Behind the robot's mast a sound speed probe lies along the hull's crown, and this clip carries it. Stations are from the probe's middle, heights from the hull axis; the hull's radius is 100 mm.

- Probe: 28 across, 76 long, axis at 121, with two M3 holes in its underside at 20 ahead and 20 behind, 7 deep.
- Hull: two shallow M3 holes on the crown, 52 and 72 behind.
- Lead: 4 thick. It leaves the probe's aft end and curls down to starboard, passing a point 61 behind, 17 to starboard and 109 high, where it runs straight across the hull and 30° down. Hold it there, but let a crew member free it by hand.

Water drag stays under 10 N. Make 20 a year, for seawater and sunlight.

A cradle, a foot and a slanted cable eye in one piece is a job for sintered PA12: no bending, no extra parts, nothing to corrode.

The base is 18 wide and runs from 36 ahead to 80 behind, hollowed to the hull. Behind the probe it is a 5.5 mm tongue for the two hull screws, which stay within reach. Under the probe it rises to 109.5 and is cut to the probe's round, so the probe beds down firmly; 7 mm of nylon lie beneath it.

The probe's own screws come from below, with countersunk heads sunk clear of the hull. Probe and clip therefore go on as a unit.

A short arm carries the eye, 4 thick and square to the lead's path. Its hole is 6, and its mouth of 3.4 is narrower than the 4 mm lead, so the lead snaps in and pulls out by hand.

The model, in CadQuery:

```python
"""Probe clip."""

import math
import cadquery as cq

CLEAR = {3: 3.4, 4: 4.5, 5: 5.5, 6: 6.6}
SINK = 2.24  # ISO 10642 head, in diameters


def radial(angle, y, r):
    """A point at an angle around the hull."""
    a = math.radians(angle)
    return cq.Vector(r * math.sin(a), y, r * math.cos(a))


HULL_R = 100
SADDLE_T = 5.5
PROBE_Y, PROBE_D, PROBE_L, PROBE_Z, PROBE_ROWS = 322, 28, 76, 121, (-20, 20)
CLIP_W, CLIP_SPAN, CLIP_ROWS = 18, (-36, 80), (52, 72)
PROBE_LEAD = [(-1, 374, 119), (-9, 383, 110), (-18, 373, 106), (-28, 342, 105), (-43, 292, 105), (-57, 232, 104), (-55, 190, 104), (-38, 150, 106)]  # angle, station and radius; these stations and PROBE_Y count from the front end of the hull tube, not from the probe's middle

before, middle, after = (radial(angle, y - PROBE_Y, r) for angle, y, r in PROBE_LEAD[:3])
along = after - before
eye = cq.Plane(origin=middle, xDir=along.cross(cq.Vector(0, 0, -1)), normal=along)

# the probe's lead snaps into this eye
eye_profile = (
    cq.Sketch()
    .push([(0, -7)])
    .slot(14, 10, angle=90)
    .reset()
    .circle(3, mode="s")
    .push([(0, 3)])
    .rect(3.4, 6, mode="s")
    .reset()
)
lead_eye = cq.Workplane(eye).placeSketch(eye_profile).extrude(2, both=True)
arm = cq.Workplane(origin=(middle.x - 4, middle.y, HULL_R - 5)).box(
    4 - middle.x, 12, 8, centered=(False, True, False)
)

saddle = (
    cq.Workplane(origin=(0, sum(CLIP_SPAN) / 2, HULL_R + SADDLE_T - 8))
    .box(CLIP_W, CLIP_SPAN[1] - CLIP_SPAN[0], 8, centered=(True, True, False))
    .edges("|Z")
    .fillet(6)
)
cradle = (
    cq.Workplane(origin=(0, 0, HULL_R + SADDLE_T))
    .box(CLIP_W, -2 * CLIP_SPAN[0], 4, centered=(True, True, False))
    .edges("|Z")
    .fillet(6)
)

hull = cq.Workplane("XZ").circle(HULL_R).extrude(500, both=True)
probe = cq.Workplane("XZ", origin=(0, 0, PROBE_Z)).circle(PROBE_D / 2).extrude(PROBE_L / 2, both=True)

clip_holes = (
    cq.Workplane(origin=(0, 0, HULL_R + SADDLE_T - 7))
    .pushPoints([(0, y) for y in CLIP_ROWS])
    .circle(CLEAR[3] / 2)
    .extrude(7.4)
)

# countersunk from the hull side
r, lip, seat = CLEAR[3] / 2, 3 * SINK / 2, HULL_R + 0.3
screw = (
    cq.Workplane("XZ")
    .polyline([
        (0, seat - 0.4),
        (lip, seat - 0.4),
        (lip, seat),
        (r, seat + lip - r),
        (r, seat + 9),
        (0, seat + 9),
    ])
    .close()
    .revolve(360, (0, 0, 0), (0, 1, 0))
)

clip = saddle.union(cradle).union(arm).union(lead_eye).cut(hull).cut(probe).cut(clip_holes)
for y in PROBE_ROWS:
    clip = clip.cut(screw.translate((0, y, 0)))

result = clip
```
